- Job: line the hollow centre of a palletizing robot's tool axis, so that hoses can pass and grease stays in the gearbox around them.
- Heights are from the tool face, upward.
- The tool flange carries the part in a 68 mm bore from 16 to 33, with a ledge at 16. The joint must be grease-tight and turn with the flange.
- A 68 mm shaft seal in the fixed housing has its lip at about 161.
- Between them, a gear sleeve with a 71 mm bore spins round the part from 63 to 143 and must not touch it.
- Clear passage for hoses: at least 50 mm.
- Motion: up to 168°/s, 350° each way. No outside load.
- 300 a year.

Flange bore and seal both ask for 68 mm, so one plain outside diameter serves both. I saw steel tube to length and turn it from each end, one for the seat and one for the seal. Turning leaves a fine spiral that can pump grease past the lip, so the band under the lip is then plunge-ground to Ra 0.2 to 0.8 µm.

The outside is 68.09 mm. In the flange's 68 mm bore that is 0.09 mm of interference, which holds the tube and seals it with no screw or ring. It leaves 1.45 mm all round inside the spinning gear sleeve.

The bore is 60 mm, well over the 50 asked. The 4 mm wall is stiff enough to press in and to stay round under the lip.

The tube is 152 mm long. Standing on the ledge at 16, it ends at 168, safely past the lip. Three of its edges have 1 mm chamfers, and the lower outside one starts the press fit. For the seal that is too little: the tube comes up from the grease side, against the lip, and should taper to 64 mm or less, but a 1 mm chamfer would leave its end 66.09 mm across, which can cut or fold the lip. So the upper outside edge has a chamfer 2.1 mm deep and 3.6 mm long (30° to the axis), which brings the end down to 63.89 mm. That ends at 164.4, still 3 mm past the lip.

CAD program (build123d, mm):

```python
"""Wrist tube. z = 0 is its lower end, on the flange's ledge, 16 above the tool face."""

import math
from build123d import *

TUBE_PRESS = 0.09


def outline(corners, inset=0.0):
    """A closed wire through corners (x, y, radius), anticlockwise, set in by inset."""
    points, arcs = [Vector(c[0], c[1]) for c in corners], []
    for k, corner in enumerate(corners):
        a, b = (points[k] - points[k - 1]).normalized(), (points[(k + 1) % len(points)] - points[k]).normalized()
        turn = math.atan2(a.cross(b).Z, a.dot(b))
        inward = Vector(-a.Y - b.Y, a.X + b.X).normalized()
        tip = points[k] + inward * (inset / math.cos(turn / 2))
        radius = max(corner[2] - inset * math.copysign(1, turn), 0.5) if len(corner) > 2 else 0
        reach = radius * math.tan(abs(turn) / 2)
        arcs.append((tip - a * reach, tip + inward * math.copysign(radius / math.cos(turn / 2) - radius, turn), tip + b * reach))
    edges = []
    for k, arc in enumerate(arcs):
        if len(corners[k]) > 2:
            edges.append(Edge.make_three_point_arc(*arc))
        edges.append(Edge.make_line(arc[2], arcs[(k + 1) % len(arcs)][0]))
    return Wire(edges)


def turned(profile, at=Plane.XY, mode=Mode.ADD):
    """A revolve of corners (radius, z, fillet) about the plane's normal."""
    revolve(at * (Plane.XZ * Face(outline(profile))), Axis(at.origin, at.z_dir), mode=mode)


def machine(features):
    add([solid for feature in features for solid in feature.solids()], mode=Mode.SUBTRACT)


def chamfered(bore, d, z0, z1, c=0.5):
    """The section of a ring with its four edges broken."""
    a, b = bore / 2, d / 2
    return [(a, z0 + c), (a + c, z0), (b - c, z0), (b, z0 + c), (b, z1 - c), (b - c, z1), (a + c, z1), (a, z1 - c)]


SEAL_LEAD = (2.1, 3.6)  # depth and length of the upper outside chamfer, which opens the seal's lip
TUBE_4 = chamfered(60, 68 + TUBE_PRESS, 0, 152, 1)  # the wrist's clear bore
TUBE_4[4:6] = [((68 + TUBE_PRESS) / 2, 152 - SEAL_LEAD[1]), ((68 + TUBE_PRESS) / 2 - SEAL_LEAD[0], 152)]
section = TUBE_4
cuts = ()

with BuildPart() as piece:
    turned(section)
    if cuts:
        machine(cuts)

result = piece.part
```
